A chain runs down the outside of a mechanical thigh, and an idler pushes its front run rearward to keep it tight. This part anchors the idler's two adjusting screws to the thigh bar.

Datum: the bar's middle line and outer face.
- The bar is 21 mm wide, with four M4 threads 5 mm either side of the middle and 8.5 mm above and below the idler's height.
- A second bar lies on the face, from 21.5 mm below the idler's height downward.
- The chain's plane is 21.4 mm outside the face.
- The idler's axis is 15 mm in front of the middle with a new chain. The back of its fork is 20 mm further forward; fork and pin come no nearer to the face than 11 mm.
- The adjusting screws are M4, 30 mm apart, in the chain's plane, and run forward from the fork.
- They push with up to 240 N together on a new chain, and with up to 385 N on a worn one, when the idler has moved 16 mm rearward.
- When they run out, a further 8 mm or more of travel must be available.
- 20 a year, indoors.

The screws need a wall across their path and the bar offers a flat face, so the part is an L. Stock 60 × 30 × 3 mm aluminium angle gives both legs; a 42 mm length is sawn off and drilled. It must be no longer, as it ends 0.5 mm above the second bar.

The short leg is the wall, 46 mm in front of the bar's middle. That leaves 11 mm to the fork for nuts and adjustment. Its two 4.3 mm holes are 21.4 mm up and 30 mm apart. The long leg runs back under the idler, where 11 mm is free, and covers the bar's full width.

At the bend, 385 N on an 18.4 mm lever gives 7.1 N m on 42 × 3² / 6 = 63 mm³, or 112 MPa. The angle is of 6063-T6, which yields at 170 MPa.

Four base holes match the bar's threads, 10 mm apart across it. When the adjusting screws run out, the bracket's front pair moves on to the bar's rear threads, and the wall comes 10 mm nearer to the chain.

The model, in build123d:

```python
"""Thigh bracket.

x = 0 is the wall's face toward the idler, 46 mm in front of the bar's middle, and x runs rearward.
y runs along the bar from the idler's height, and z outward from the bar's outer face.
"""

import cmath
import math
from build123d import *

CLEAR = {3: 3.2, 4: 4.3, 5: 5.5, 6: 6.6, 8: 9}
BEAM = 35
Y_BEAM = 308
Y_BEAM_OUT = Y_BEAM + BEAM
MOTOR_PLATE_T = 6
Y_MOTOR_PLATE = Y_BEAM_OUT - MOTOR_PLATE_T
OUTPUT_L = 35
TOOTH_W = 2.8
SPROCKET_L = 15
Y_HUB = Y_MOTOR_PLATE + OUTPUT_L - 2 * SPROCKET_L
Y_THIGH_CHAIN = Y_HUB + TOOTH_W / 2  # close to the thigh, which its pull bends sideways
WALL, TENSIONER_W, ADJUSTER_Y = 3, 42, 15
THIGH_TENSIONER = (-46, -126.5, 0)
THIGH_ANGLE = (60, 30)
HOLE_X = 5
UPPER_T = 12
Y_UPPER = 310
Y_LOWER = Y_UPPER + UPPER_T
THIGH_BRACKET_HOLES = [(x, THIGH_TENSIONER[1] + y) for x in (-HOLE_X, HOLE_X) for y in (8.5, -8.5)]


def polar(radius, angle):
    return cmath.rect(radius, math.radians(angle))


def xy(point):
    return point.real, point.imag


def facing(origin, normal):
    """A place on a face, for a hole that goes in against the normal."""
    return Plane(origin, z_dir=normal).location


def seen_from(tensioner, points):
    x, y, way = tensioner
    return [xy((complex(*p) - complex(x, y)) / polar(1, way)) for p in points]


angle = THIGH_ANGLE
base_way = 1
holes = seen_from(THIGH_TENSIONER, THIGH_BRACKET_HOLES)
size = 4
adjuster_z = Y_THIGH_CHAIN - Y_LOWER

base, flange = angle
with BuildPart() as part:
    Box(WALL, TENSIONER_W, flange, align=(Align.MAX, Align.CENTER, Align.MIN))
    with Locations((0 if base_way < 0 else base - WALL, 0)):
        Box(base, TENSIONER_W, WALL, align=(Align.MAX, Align.CENTER, Align.MIN))
    with Locations(*holes):
        Hole(CLEAR[size] / 2)
    with Locations(*[facing((0, way * ADJUSTER_Y, adjuster_z), (1, 0, 0)) for way in (-1, 1)]):
        Hole(CLEAR[4] / 2)

result = part.part
```
